Behind a toy robot's red visor, this part holds two small lamps 34.8 mm apart and throws their light forward. It rests against the rear ends of two posts, 4.8 mm across, which take 2.2 mm tapping screws 6 mm to each side of the centre line and 14.2 mm below the lamps; from that plane the visor is about 14 mm ahead at the lamps, and 20 mm are free behind. Each lamp is 5.6 mm across (5.8 at most) and 13 mm long, goes in from behind and is gripped by a silicone tube of 7.5 mm outside, 1 mm wall and 3.8 mm length; 100,000 are needed a year, and lamps must stay put in an 850 mm fall.

One moulding carries both lamps, so their spacing is fixed in the tool and two screws fit the pair. It is ABS, chrome plated to make the dishes bright.

Each dish is 23 mm across outside and 6.2 mm deep, and narrows towards the lamp. Behind it a holder is bored to 7.4 mm. Around a 5.6 mm lamp that leaves 0.9 mm for a tube wall of 1 mm, so the silicone is squeezed and grips. The bore ends in a 6.1 mm hole, which passes the largest lamp with 0.3 mm to spare but stops the tube. With its base flush with the holder's end, 11.5 mm behind the posts, the lamp's tip stands 1.5 mm in front of the dish.

A 1.5 mm plate joins the dishes and reaches down to the screws. Core and cavity meet inside the holders, so no slides are needed.

The model, in CadQuery:

```python
"""Reflector."""

import math
import cadquery as cq

THIN = 1.5
DRAFT = 1.0
RIB_DRAFT = 0.6
SCREW_CLEAR = 2.5  # tapping screw 2.2
EYE_X = 17.4
EYE_Z = 236.2
EYE_D = 23.0
BULB_HOLE = 6.1
HOLDER_D = 7.4
HOLDER_Y = (7.0, 11.5)
REFLECTOR_SCREW = (6.0, 222.0)


def tan(degrees):
    return math.tan(math.radians(degrees))


def both(*centres):
    """Each centre and its mirror image."""
    return [(s * u, v) for u, v in centres for s in (1, -1)]


def turn(sketch):
    """Revolves a profile of (radius, y) about the axis of each eye."""
    solid = cq.Workplane("XY").placeSketch(sketch).revolve(360, (0, 0, 0), (0, 1, 0))
    return solid.translate((EYE_X, 0, 0)).union(solid.translate((-EYE_X, 0, 0)))


def profile(*points):
    return cq.Sketch().polygon([*points, points[0]])


def corner(u, v):
    return cq.selectors.NearestToPointSelector((u, v, 0))


r, (x, z) = EYE_D / 2, REFLECTOR_SCREW
eyes = both((EYE_X, 0))
bottom = z - 3 - EYE_Z

plate = profile(
    (-x - 3, bottom), (x + 3, bottom), (x + 3, -6), (EYE_X, -6),
    (EYE_X, 6), (-EYE_X, 6), (-EYE_X, -6), (-x - 3, -6),
).vertices("<Y").fillet(2)

outside = profile(
    (0, 0), (r, 0), (r - 0.1, THIN), (7.6, 5.8), (5.1, 7.15), (5, HOLDER_Y[1]), (0, HOLDER_Y[1])
).vertices(corner(7.6, 5.8)).fillet(8)

inside = profile(
    (0, -1), (r - 1.2, -1), (r - 1.3, 0.3), (6.9, 4.4), (2.6, 6.4), (0, 6.4)
).vertices(corner(6.9, 4.4)).fillet(7)

# A hole with a lead-in chamfer at its mouth
end, mouth = HOLDER_Y
holder = profile(
    (0, end),
    (HOLDER_D / 2 - (mouth - end) * tan(RIB_DRAFT), end),
    (HOLDER_D / 2, mouth - 0.3),
    (HOLDER_D / 2 + 0.31, mouth + 0.01),
    (0, mouth + 0.01),
)

bulbs = (  # T1 3/4 bulb
    cq.Workplane("XZ", origin=(0, HOLDER_Y[1], 0))
    .pushPoints(eyes)
    .circle(BULB_HOLE / 2)
    .extrude(HOLDER_Y[1] - 5)
)
screws = (
    cq.Workplane("XZ", origin=(0, 3, 0))
    .pushPoints(both((x, z - EYE_Z)))
    .circle(SCREW_CLEAR / 2)
    .extrude(4)
)

result = (
    cq.Workplane(cq.Plane(origin=(0, 0, 0), xDir=(-1, 0, 0), normal=(0, 1, 0)))
    .placeSketch(plate)
    .extrude(THIN, taper=DRAFT)
    .union(turn(outside))
    .cut(turn(inside))
    .cut(turn(holder))
    .cut(bulbs)
    .cut(screws)
)
```
